A crawler's hull needs two upright sides, 856 mm apart inside, 120 a year. With x along the machine and z up from the ground (mm), the floor's underside runs through (-1296, 400), (-1000, 280), (240, 280), (345, 175), (1030, 175) and (1240, 235). Lids rest at z 933, before x -544 and behind 419, where the rear lid's nose starts to slope down forward at 45°; between them lies a deck at z 792, whose boom tips the hull sideways with 10 kNm. A tank hangs outside each side on M12 bolts at x ±905, z 650 and 770. Its fittings come through at (290, 562), 180 across, and (-570, 540), 70 across. A stop switch, 43 across, sits at (-1150, 825) with M6 screws 34 either side. M8 screws hold filters at x 505 and 575, z 675, and on one side an air cleaner at x 665 and 875, z 700.

Floor, deck and tanks all meet these two plates, so I keep them flat: 12 mm S235, laser-cut and drilled, with no folds. The 10 kNm from the boom becomes about 12 kN up on one side and down on the other, which is little for a plate this deep.

The thickness is used for threads instead. At 12 mm, an M12 tank bolt gets a full diameter of thread in the plate itself, and no nut has to be reached inside the hull.

Both sides are the same piece. The air cleaner's two threads stay empty on one of them, which costs less than a second drawing and a second stack of plates.

The lower edge follows the floor's underside. Between the lids the top drops to z 850, still 58 mm above the deck. The openings are 196, 94 and 48 mm, so fittings and switch pass with room round them.

CAD program (FreeCAD, mm):

```python
"""Hull side, drawn lying flat: X is the machine's x, Y its height z above the ground, and the middle of the plate's thickness lies on Z = 0."""

import FreeCAD as App
import Part
from FreeCAD import Vector

SIDES = (-1, 1)
CROSS_H = 100
CROSS_Z = 205
PAD_T = 25
FRONT_X = -1300
REAR_X = 1250
SIDE_T = 12
FLOOR_Z = CROSS_Z + CROSS_H / 2 + PAD_T
BAY_Z, BOW_Z, STERN_Z = 175, 400, 235
WALL_X, STERN_X = FRONT_X + 4, REAR_X - 10
KEEL = [(WALL_X, BOW_Z), (-1000, FLOOR_Z), (240, FLOOR_Z), (345, BAY_Z), (1030, BAY_Z), (STERN_X, STERN_Z)]
LID_Z = 935
LID_T = 2
RIM_Z, WAIST_Z = LID_Z - LID_T, 850
FRONT_LID_END, ENGINE_LID_START = -532, 415
TANK_BOLTS = [(s * 905, z) for s in SIDES for z in (650, 770)]
COVER_AT, RETURN_AT = (290, 562), (-570, 540)  # each tank's clean-out cover with its outlet, and its return, under the level
FLANGE_D = 180
STUB_COLLAR = 70
CLEANER_X = 770
CLEANER_BOLTS = [(CLEANER_X + s * 105, 700) for s in SIDES]
FILTER_X = 540
FILTER_Z = 620
FILTER_BOLTS = [(FILTER_X + s * 35, FILTER_Z + 55) for s in SIDES]
SIDE_STOP_AT = (-1150, 825)
STOP_PLATE_BOLTS = [(-34, 0), (34, 0)]


def holes(d, *places):
    return [Part.makeCylinder(d / 2, SIDE_T + 2, Vector(x, y, -SIDE_T / 2 - 1)) for x, y in places]


slope, step = ENGINE_LID_START + 2 * LID_T, FRONT_LID_END - 12
rounded = [(slope, RIM_Z), (slope - RIM_Z + WAIST_Z, WAIST_Z), (step, WAIST_Z), (step, RIM_Z)]
corners = [*KEEL, (STERN_X, RIM_Z), *rounded, (WALL_X, RIM_Z)]
points = [Vector(x, y, -SIDE_T / 2) for x, y in corners]
side = Part.Face(Part.makePolygon(points + points[:1])).extrude(Vector(0, 0, SIDE_T))

# the upright edges at the rounded corners have their middles on Z = 0
edges = [e for e in side.Edges if any(e.CenterOfMass.distanceToPoint(Vector(x, y, 0)) < 0.01 for x, y in rounded)]
side = side.makeFillet(6, edges)

side = side.cut(
    holes(12, *TANK_BOLTS)
    + holes(8, *CLEANER_BOLTS, *FILTER_BOLTS)
    + holes(FLANGE_D + 16, COVER_AT)
    + holes(STUB_COLLAR + 24, RETURN_AT)
    + holes(48, SIDE_STOP_AT)
    + holes(6, *[(SIDE_STOP_AT[0] + x, SIDE_STOP_AT[1] + y) for x, y in STOP_PLATE_BOLTS])
)

result = side
Part.show(result)
```
